- Top of the battery cage under a camera drone. Pack and camera hang from it.
- Datum is the drone's centre, x forward.
- Above: four 8 mm spacers on M3 bolts, at 45 mm radius on the x and y axes. The bolts go in from below.
- Below: four 6 mm posts with M3 threads at x ±63, y ±46 mm, screwed on from above.
- The battery strap runs along y = 0, 12 mm wide, 1.8 mm under the roof. The pack slides in beneath.
- Two thick battery leads come down near x -22, y -45 mm, and a thin pair near x -46, y 42 mm.
- It carries 3.3 kg, and 5 g in a hard landing: about 160 N over the four bolts.
- 300 a year.

This is a flat piece with eight holes, wanted 300 times a year, so I rout it from FR4 laminate and need no tool.

The bolt heads decide the thickness. A button head stands 1.65 mm proud and would leave 0.15 mm over the strap, so the heads must be flush. Their countersink is 6.72 mm wide and 1.76 mm deep. In 3.2 mm laminate 1.4 mm remains under each head to carry 40 N. A 2 mm plate would keep barely a quarter of a millimetre.

The outline is 136 x 102 mm at the post ears. Between them the plate is waisted to 74 mm, so the leads pass beside it. A lug 14 mm wide reaches out each side to the bolts on the y axis. Four windows of 32 x 20 mm take out weight between the bolt lines.

CAD program (CadQuery, mm):

```python
"""Cage roof. Drawn underside up. It is waisted, so that the main leads pass beside it."""

import cadquery as cq

M3_CLEAR = 3.2
HANGER_R = 45
THICK_T = 3.2  # leaves 1.4 under the countersunk heads
POST_X = 63
POST_Y = 46
EAR_R = 5
SINK_D = 6.72  # flush heads over the pack
ROOF_WAIST, ROOF_LUG = 74, 14

lug = cq.Workplane("XY").rect(ROOF_LUG, 2 * (POST_Y + EAR_R)).extrude(THICK_T)
ears = (
    cq.Workplane("XY")
    .pushPoints([(-POST_X, 0), (POST_X, 0)])
    .rect(2 * EAR_R, 2 * (POST_Y + EAR_R))
    .extrude(THICK_T)
)
windows = (
    cq.Workplane("XY")
    .rarray(50, 34, 2, 2)
    .rect(32, 20)
    .extrude(THICK_T)
    .edges("|Z")
    .fillet(5)
)

plate = (
    cq.Workplane("XY")
    .rect(2 * POST_X, ROOF_WAIST)
    .extrude(THICK_T)
    .union(lug)
    .union(ears)
    .edges("|Z")
    .fillet(4)
    .cut(windows)
)

result = (
    plate
    .faces(">Z")
    .workplane(origin=(0, 0, 0))
    .rarray(2 * POST_X, 2 * POST_Y, 2, 2)
    .hole(M3_CLEAR)
    .faces(">Z")
    .workplane(origin=(0, 0, 0))
    .polarArray(HANGER_R, 0, 360, 4)
    .cskHole(M3_CLEAR, SINK_D, 90)
)
```
